Crossed rollers in a rotary table must not touch, because neighbours would rub against each other's direction of turning. We need the piece that goes between them.

The 26 rollers, 5 mm in diameter and 4.8 mm long, sit on a 49 mm circle. Each axis is at 90° to the next. They run in a square channel, 5 mm across the flats, formed by two ground vee raceways; a 0.8 mm gap separates the two races. One spacer follows each roller, so 26 rollers and 26 spacers have to fit in the circle with a little play left over. Everything enters through a 7 mm round hole.

The set circles at about 200 rpm in lithium grease, at 0 to 50 °C. The spacers carry no outside load. We build 1,200 tables a year, which makes 31,200 spacers.

At 31,200 a year a small moulding is the natural choice. Acetal slides well on steel and withstands the grease.

The spacer is a pad 4.1 mm square and 2 mm long. Being square, it can't turn in the channel, so its cradles stay lined up with their rollers. Each end has a cradle of 2.5 mm radius, and the two are crossed at 90° like the rollers they hold. A web of 0.82 mm is left between them. At that thickness each roller takes up 13.74° of the circle, 26 take 357.3°, and the rest is about 1.2 mm of play.

The spacers lean slightly, up and down in turn, to bed on both rollers. Their sides therefore fall away by 0.15 mm towards each end, so no edge scrapes a raceway. A 1.5 mm hole through the web lets grease pass. The mould parts at the middle, with one cradle in each half.

The model, in build123d:

```python
"""Roller spacer. A square, barrelled pad along Z with a grease hole and two crossed cradles."""

from build123d import *

ROLLER_D = 5
SPACER_W, SPACER_CORNER, SPACER_L = 4.1, 0.6, 2  # square, so that it can't turn in the race
SPACER_RAMP = 0.15  # its sides fall away toward both ends, so that no edge of it meets a raceway
SPACER_WEB, SPACER_HOLE = 0.82, 1.5  # the train has 1.2 of play with every roller bedded in its cradles

cradle = ROLLER_D / 2
with BuildPart() as part:
    for z, inset in ((-SPACER_L / 2, SPACER_RAMP), (0, 0), (SPACER_L / 2, SPACER_RAMP)):
        with BuildSketch(Plane.XY.offset(z)):
            RectangleRounded(SPACER_W - 2 * inset, SPACER_W - 2 * inset, SPACER_CORNER - inset)
    loft(ruled=True)
    for plane, side in ((Plane.XZ, 1), (Plane.YZ, -1)):
        with BuildSketch(plane):
            with Locations((0, side * (cradle + SPACER_WEB / 2))):
                Circle(cradle)
        extrude(amount=SPACER_W, both=True, mode=Mode.SUBTRACT)
    Cylinder(SPACER_HOLE / 2, SPACER_L, mode=Mode.SUBTRACT)

result = part.part
```
